Seven glass filters, each in a metal ring 12.5 mm across and 5 thick, lie flush in the pockets of a black filter wheel 62 mm in diameter. Something must keep them in while the wheel turns in any position, and let us change a filter later. The pockets are on a 46 mm circle, 45 degrees apart, beginning at 180 degrees; the eighth place, at 135, has no pocket and must stay dark. A beam up to 6 mm wide passes each filter. The wheel has four M2.5 threads on a 24 mm circle, the first at 22.5 degrees, and 6 mm of free height above it. A light motor turns it at half a turn a second. For 30 instruments a year, one each.

One thin disc over the whole wheel holds all seven filters, where separate rings would mean many tiny screws. It has a 10 mm hole at each pocket: that covers 1.25 mm of the filter's metal ring all round and leaves 2 mm beside the beam. At 135 degrees there is no hole, so the dark place stays shut.

The disc is 61 mm across, just inside the wheel's rim, and 1 mm thick. With low screw heads it uses about half of the free height.

Black acetal is light, which suits the small motor, doesn't chip the filter rings and reflects little. It is slightly springy, so it settles on rings of uneven height; the outer edge is held only from the inner screw circle, but a filter weighs about 1.5 g.

The shape is flat, so the laser cuts it complete, with 2.9 mm screw holes.

CAD program (CadQuery, mm):

```python
"""Filter retainer."""

import math
import cadquery as cq

CLEAR = {2: 2.4, 2.5: 2.9, 3: 3.4, 4: 4.5, 5: 5.5, 6: 6.6}
BEAM_X = -23
FILTERS = (315, 400, 500, 675, 870, 940, 1020)
DISC_D = 62
DISC_SCREW_R = 12


def polar(r, angle):
    return r * math.cos(math.radians(angle)), r * math.sin(math.radians(angle))


def ring_of(r, count, start=0):
    return [polar(r, start + 360 * k / count) for k in range(count)]


FILTER_PLACES, DISC_SCREWS = ring_of(-BEAM_X, 8, 180)[:len(FILTERS)], ring_of(DISC_SCREW_R, 4, 22.5)  # the eighth place is blind, for the dark reading

result = (
    cq.Workplane("XY")
    .circle((DISC_D - 1) / 2)
    .pushPoints(FILTER_PLACES)
    .circle(10 / 2)
    .pushPoints(DISC_SCREWS)
    .circle(CLEAR[2.5] / 2)
    .extrude(1)
)
```
